Inside a robot's base a servo motor hangs from a sliding carrier, which sets the tension of its belt. Datum: the motor's axis and mounting face; x points to the driven pulley, 94.9 mm away.

- Motor, below the plate: 60 mm square, pilot 50 × 2.5, clearance holes for M4 on a 70 circle, 1.65 kg.
- Rail: two arms, from y = 32 to 52 on each side, 12 thick, their tops level with the motor's face. They end at x = −51. Slots for M5 at x = −40, y = ±42 allow 10 mm of travel forward and 2 back.
- Everything is fitted and tightened from behind, through a window 118 wide and 174 high.
- The motor's 1.27 N m acts on a 38.2 mm pulley: 66 N in the belt.
- The tension must be finely adjustable and must not slacken.
- 300 a year.

A slide, a motor mount and an adjuster can be one bent sheet. I use 4 mm S235, cut by laser, with two ears bent down at the rear. The thickness gives five turns of an M5 thread, so no nuts have to be held inside the base.

The plate is 104 mm wide, resting on both arms and passing the 118 mm window. A 50.4 mm hole centres the motor, and four tapped M4 holes hold it.

Each ear has an M5 thread 8 mm below the plate, opposite the end of a rail arm. A jack screw there pushes against the rail and draws the plate back, which tightens the belt. One turn moves it 0.8 mm. The belt pulls the plate against these screws, so the tension does not rest on friction.

Two more M5 threads at x = −40 take the clamping screws that come up through the rail's slots. The ears' inner faces stand 15 mm behind the rail, which leaves room for the 10 mm of forward travel.

The part in build123d (millimetres):

```python
"""J1 motor plate."""

import math
from typing import NamedTuple
from build123d import *

UPPER_ARM = 250
FOREARM = 250
J2_AT, J3_AT, J5_AT = (0, 0), (0, UPPER_ARM), (FOREARM, 0)
DRAFT = 1  # flat faces of the castings fall by so many degrees from the parting


class Servo(NamedTuple):
    watts: int
    frame: float
    corner: float
    pilot_d: float
    pcd: float
    set_screw: float
    shaft_d: float
    stator: float
    brake: float
    encoder: float
    grams: int


class Tooth(NamedTuple):
    """The pitch line's height over the tips, the pulley's groove with its rounded tips, and the belt's tooth and back."""
    pitch_line: float
    root_r: float
    depth: float
    tip_r: float
    wide: float
    high: float
    back: float


class Pulley(NamedTuple):
    """An HTD pulley for a belt of that pitch and width. flanges: the thickness of the one next to the shaft's shoulder, and of the far one."""
    pitch: int
    teeth: int
    belt: float
    bore: float
    flanges: tuple
    hub_d: float = 0
    hub: float = 0

    @property
    def pitch_d(self):
        return self.pitch * self.teeth / math.pi

    @property
    def tip_d(self):
        return round(self.pitch_d - 2 * HTD[self.pitch].pitch_line, 2)


BIG = Servo(400, 60, 9, 50, 70, 4, 14, 72, 30, 24, 1650)
MID = Servo(150, 40, 5, 30, 46, 3, 8, 62, 28, 20, 750)
SMALL = Servo(50, 40, 5, 30, 46, 3, 8, 42, 28, 20, 530)
SERVO = {1: BIG, 2: BIG, 3: MID, 4: SMALL, 5: SMALL, 6: SMALL._replace(brake=0, grams=340)}
MOTOR_PLATE_T = 4
SLOT_TRAVEL = 3
HTD = {5: Tooth(0.57, 1.6, 2.2, 0.5, 3.05, 2.1, 1.7), 3: Tooth(0.38, 1.05, 1.3, 0.25, 1.8, 1.2, 1.2)}  # ISO 13050, H5M and H3M
DRIVEN = {1: Pulley(5, 30, 9, 30, (0, 4), 42, 7), 2: Pulley(5, 20, 9, 10, (1.5, 0)), 3: Pulley(3, 24, 9, 8, (1.5, 0)),
          4: Pulley(3, 32, 6, 20, (1.5, 0), 30, 6), 5: Pulley(3, 24, 6, 8, (0, 1.5))}
DRIVER = {1: Pulley(5, 24, 9, 14, (1, 1), 24, 6), 2: Pulley(5, 20, 9, 14, (1, 1), 24, 6), 3: Pulley(3, 24, 9, 8, (1, 1), 16, 6),
          4: Pulley(3, 20, 6, 8, (1, 1), 16, 6), 5: Pulley(3, 24, 6, 8, (1, 0), 16, 6)}
BELT_LENGTH = {1: 325, 2: 300, 3: 300, 4: 213, 5: 270}
BELT_WAY = {1: 180, 2: 120.5, 3: 257.5, 4: 90, 5: 180}  # from the joint to its motor
RAIL_Y = (32, 52)
EAR_X = -161
EAR_BEND_R = 4
EAR_DROP = 22
JACK_DROP = 8
EAR_ROOT, JACK_Y = EAR_X + EAR_BEND_R, [s * sum(RAIL_Y) / 2 for s in (-1, 1)]
PLATE_SCREWS = {1: [(-135, y) for y in JACK_Y], 2: [(-55, 44), (-8, 103.5), (-72, 129)], 3: [(-54, 143), (-32, 170), (0, 169)],
                4: [(-28, 60), (28, 60)], 5: [(146, -30), (146, 30)]}
PLATE_OUTLINE = {
    1: [(-63, 31), (-72, 31), (-72, RAIL_Y[1]), (EAR_ROOT, RAIL_Y[1], 0), (EAR_ROOT, RAIL_Y[0], 0), (-130, RAIL_Y[0])],  # one half
    2: [(-80, 76), (-64, 52), (-64, 37), (-47, 35), (-40, 52), (-19, 55), (0, 95),
        (0, 110.5), (-17, 110.5), (-22, 116), (-61, 116), (-63, 138), (-81, 138)],
    3: [(-61.5, 135), (-44, 119.5), (-19, 119.5), (-14, 116), (-1, 116), (7, 162), (7, 178), (-39, 179), (-61.5, 152)],
    4: [(-35, 51), (-22, 45), (22, 45), (35, 51), (35, 69), (21, 89), (-21, 89), (-35, 69)],
    5: [(137, -37), (155, -37), (173, -21), (173, 21), (155, 37), (137, 37), (133, 25), (133, -5), (129, -13), (129, -22)]}
ADD = Mode.ADD
CUT = Mode.SUBTRACT
WAY = {"x": Vector(1, 0, 0), "y": Vector(0, 1, 0), "z": Vector(0, 0, 1)}
PITCH = {2.5: 0.45, 3: 0.5, 4: 0.7, 5: 0.8, 6: 1, 8: 1.25, 10: 1.5}
TAP_DRILL = {2.5: 2.05, 3: 2.5, 4: 3.3, 5: 4.2, 6: 5, 8: 6.8, 10: 8.5}
CLEAR = {2.5: 2.9, 3: 3.4, 4: 4.5, 5: 5.5, 6: 6.6}
DRILL_POINT = 140


def plane(axis, level):
    """Sketches across x are drawn in (y, z), across y in (x, z), across z in (x, y)."""
    return {"x": Plane.YZ.offset(level), "y": Plane.XZ.offset(-level), "z": Plane.XY.offset(level)}[axis]


def point(axis, level, at):
    return Vector({"x": (level, *at), "y": (at[0], level, at[1]), "z": (*at, level)}[axis])


def facing(axis, level, way, at=(0, 0), turn=0):
    """A place whose own z points along way * axis, and whose own x is turned from the sketch's first direction."""
    return Location(Plane(point(axis, level, at), x_dir=point(axis, 0, polar(1, turn)), z_dir=WAY[axis] * way))


def polar(r, angle, about=(0, 0)):
    return about[0] + r * math.cos(math.radians(angle)), about[1] + r * math.sin(math.radians(angle))


def circle_of(pcd, count, about=(0, 0), start=None):
    """A bolt circle; unless told otherwise, its holes straddle the first axis."""
    return [polar(pcd / 2, (180 / count if start is None else start) + 360 * k / count, about) for k in range(count)]


def rise(length, angle=DRAFT):
    return length * math.tan(math.radians(angle))


def discs(d, at=((0, 0),)):
    with BuildSketch() as s:
        with Locations(*at):
            Circle(d / 2)
    return s.sketch


def oblong(u0, u1, v0, v1, r=0):
    with BuildSketch() as s:
        with Locations(((u0 + u1) / 2, (v0 + v1) / 2)):
            RectangleRounded(abs(u1 - u0), abs(v1 - v0), r) if r else Rectangle(abs(u1 - u0), abs(v1 - v0))
    return s.sketch


def figure(corners, r=0):
    """A polygon with corners of radius r; a third number gives one corner its own."""
    turning = sum(p[0] * q[1] - q[0] * p[1] for p, q in zip(corners, [*corners[1:], corners[0]]))
    with BuildSketch() as s:
        Polygon(*[c[:2] for c in (corners if turning > 0 else corners[::-1])], align=None)
        for c in corners:
            if radius := c[2] if len(c) > 2 else r:
                fillet(s.vertices().sort_by_distance((*c[:2], 0))[0], radius)
    return s.sketch


def mirrored(half, across=1):
    """Completes a symmetric list of corners; across is the coordinate that changes sign."""
    return [*half, *(tuple(-v if i == across else v for i, v in enumerate(c)) for c in half[::-1] if c[across])]


def prism(sketch, axis, a, b, mode=ADD, taper=0):
    """Extrudes a sketch along an axis from level a to level b."""
    way = WAY[axis] * (1 if b > a else -1)
    faces = [f if f.normal_at().dot(way) > 0 else -f for f in (plane(axis, a) * sketch).faces()]
    return extrude(faces, abs(b - a), dir=way, taper=taper, mode=mode)


def turned(profile, mode=ADD):
    """Revolves corners (radius, z) about z."""
    revolve((Plane.XZ * figure(profile)).faces(), Axis.Z, mode=mode)


class Holes(NamedTuple):
    """Holes that enter the face at level along way * axis. kind: drill, tap or ream; sunk: a counterbore's diameter and depth."""
    axis: str
    level: float
    way: int
    at: list
    kind: str
    d: float
    depth: float
    through: bool = False
    sunk: tuple = ()

    @property
    def drill_d(self):
        return {"drill": self.d, "tap": TAP_DRILL.get(self.d), "ream": round(self.d - 0.2, 1)}[self.kind]

    @property
    def drill_depth(self):
        """To the end of the drill's full diameter."""
        return self.depth + (0 if self.through or self.kind == "drill" else 2 * PITCH[self.d] if self.kind == "tap" else 1)

    @property
    def tip(self):
        return rise(self.drill_d / 2, 90 - DRILL_POINT / 2)

    def threads(self):
        return [{"male": False, "d": self.d, "pitch": PITCH[self.d], "from": list(point(self.axis, self.level, a)),
                 "to": list(point(self.axis, self.level + self.way * self.depth, a))} for a in self.at]


def drill(*patterns):
    for h in patterns:
        r, pilot = h.d / 2, h.drill_d / 2
        mouth = [(h.sunk[0] / 2, -0.5), (h.sunk[0] / 2, h.sunk[1]), (r, h.sunk[1])] if h.sunk else [(r, -0.5)]
        blind = [(r, h.depth), (pilot, h.depth), (pilot, h.drill_depth), (0, h.drill_depth + h.tip)]
        end = [(r, h.depth + 0.5), (0, h.depth + 0.5)] if h.through else blind
        with BuildPart() as hole:
            turned(list(dict.fromkeys([(0, -0.5), *mouth, *end])))
        add([facing(h.axis, h.level, h.way, a) * hole.part for a in h.at], mode=CUT)


def belt_centres(j):
    """The centre distance that the stock belt gives."""
    big, small = DRIVEN[j].pitch_d, DRIVER[j].pitch_d
    b = BELT_LENGTH[j] - math.pi * (big + small) / 2
    return (b + math.sqrt(b * b - 2 * (big - small) ** 2)) / 4


JOINT_AT = {1: (0, 0), 2: J2_AT, 3: J3_AT, 4: (0, 0), 5: J5_AT, 6: (0, 0)}
MOTOR_AT = {**{j: polar(belt_centres(j), BELT_WAY[j], JOINT_AT[j]) for j in BELT_WAY}, 6: (0, 0)}


def motor_screws(j):
    """The holes of the motor's face that are used, in the sketch of its plate."""
    corners = circle_of(SERVO[j].pcd, 4, MOTOR_AT[j])
    return {1: corners, 2: [corners[k] for k in (0, 1, 3)], 3: corners[1::2]}.get(j, corners[::2])


def plate_flat(j, ears=0):
    """A motor plate, about the motor's axis; its slots run along the belt and set the tension. J1's slots are in its rail,
    and its blank is longer by the ears."""
    with BuildSketch() as s:
        add(figure(mirrored(PLATE_OUTLINE[j]) if j == 1 else PLATE_OUTLINE[j], 3))
        add(discs(SERVO[j].pilot_d + 0.4, [MOTOR_AT[j]]), mode=CUT)
        if j > 1:
            with Locations(*PLATE_SCREWS[j]):
                SlotCenterToCenter(SLOT_TRAVEL, CLEAR[4], rotation=BELT_WAY[j], mode=CUT)
        elif ears:
            add([oblong(EAR_ROOT - ears, EAR_ROOT, side * RAIL_Y[0], side * RAIL_Y[1]) for side in (-1, 1)])
    return Pos(-MOTOR_AT[j][0], -MOTOR_AT[j][1]) * s.sketch


def plate_holes(j):
    """Tapped for the motor, and on J1 for the screws that clamp it and jack it."""
    u, v = MOTOR_AT[j]
    tapped = lambda places, d: Holes("z", 0, 1, [(x - u, y - v) for x, y in places], "tap", d, MOTOR_PLATE_T, True)
    jacks = Holes("x", EAR_X - MOTOR_PLATE_T - u, 1, [(y, -JACK_DROP) for y in JACK_Y], "tap", 5, MOTOR_PLATE_T, True)
    return [tapped(motor_screws(j), 4), *([tapped(PLATE_SCREWS[j], 5), jacks] if j == 1 else [])]


def ear_section():
    root, inner, outer = (x - MOTOR_AT[1][0] for x in (EAR_ROOT + 1, EAR_X, EAR_X - MOTOR_PLATE_T))
    return figure([(root, 0), (inner, 0, EAR_BEND_R), (inner, -EAR_DROP), (outer, -EAR_DROP),
                   (outer, MOTOR_PLATE_T, EAR_BEND_R + MOTOR_PLATE_T), (root, MOTOR_PLATE_T)])


j = 1

with BuildPart() as p:
    prism(plate_flat(j), "z", 0, MOTOR_PLATE_T)
    for side in (-1, 1) if j == 1 else ():
        prism(ear_section(), "y", side * RAIL_Y[0], side * RAIL_Y[1])
    drill(*plate_holes(j))

result = p.part
```
